Design the pressure shell of an inline air purifier. Take the lower end face as datum; the upper end face is at 535 mm. A cap is welded to each end face, gas-tight and flush with a 38.1 mm outside. Its locating spigot is 35.2 mm h9 and reaches 1.5 mm inside. Wall clips grip the outside at 38.1 ± 0.3 mm.

Sorbent fills the inside. Flat discs of 34 mm and soft pads of 37 mm are pushed in from the top. Two spring rings, 36.5 mm across when free, grip the inside at 142 and 313 mm. They must stay closed by at least 1 mm, and nothing may catch the pads on the way in.

Working pressure is 69 bar, and burst must be at least 276 bar. The gas is dry air that must pick up no hydrocarbons. The shell may weigh 0.9 kg. We need 3,000 a year.

Stock 316L tube, 38.1 by 1.6 mm, fits the clips as bought and is shaped by sawing, facing and boring. Its bore is 34.9 ± 0.57 mm: the smallest, 34.33 mm, passes the 34 mm discs, and the largest, 35.47 mm, still closes the rings by 1 mm.

That spread is too wide to locate a cap, so each end is bored to 35.3 mm H9, 2 mm deep. The spigot then has 0.10 to 0.22 mm of play and 0.5 mm of free depth. In the largest raw bore nothing is left to cut, and the play reaches 0.33 mm. A 15° funnel leads from the register into the raw bore, so pads and rings slide past the step. The mouths are broken by 0.1 mm.

The registers are the weakest place, with 1.4 mm of wall. Hoop stress there is 6.9 × 36.7 / 2.8 = 90 MPa, and burst 485 × 2.8 / 36.7 = 37 MPa, or 33 MPa with the outside at its smallest and the register at its largest. No groove is cut for the rings, which would thin the wall further. The tube weighs about 0.78 kg.

The part in build123d (millimetres):

```python
"""Body tube."""

from math import radians, tan
from build123d import *

BODY_D = 38.1
BODY_L = 541
WALL = 1.6  # bursts at about 400 bar
BORE = BODY_D - 2 * WALL
REGISTER_D, REGISTER_L = 35.3, 2  # each end is bored for its cap
FUNNEL_ANGLE = 15  # leads pads and rings from the register into the raw bore
EDGE = 0.1  # edge break
CAP_H = 3  # rim of each welded cap, counted in BODY_L
TUBE_L = BODY_L - 2 * CAP_H
FUNNEL_SLOPE = tan(radians(FUNNEL_ANGLE))
FUNNEL_L = (REGISTER_D - BORE) / 2 / FUNNEL_SLOPE

with BuildPart() as tube:
    with BuildSketch():
        Circle(BODY_D / 2)
        Circle(BORE / 2, mode=Mode.SUBTRACT)
    extrude(amount=TUBE_L)
    # Register and funnel at each end
    with BuildSketch(Plane.XZ):
        Polygon((0, 0), (REGISTER_D / 2, 0), (REGISTER_D / 2, REGISTER_L), (BORE / 2, REGISTER_L + FUNNEL_L), align=None)
        mirror(about=Plane.ZX.offset(TUBE_L / 2))
    revolve(axis=Axis.Z, mode=Mode.SUBTRACT)
    for end in tube.faces().filter_by(Plane.XY):
        chamfer(end.inner_wires()[0].edges(), EDGE)

result = tube.part
```
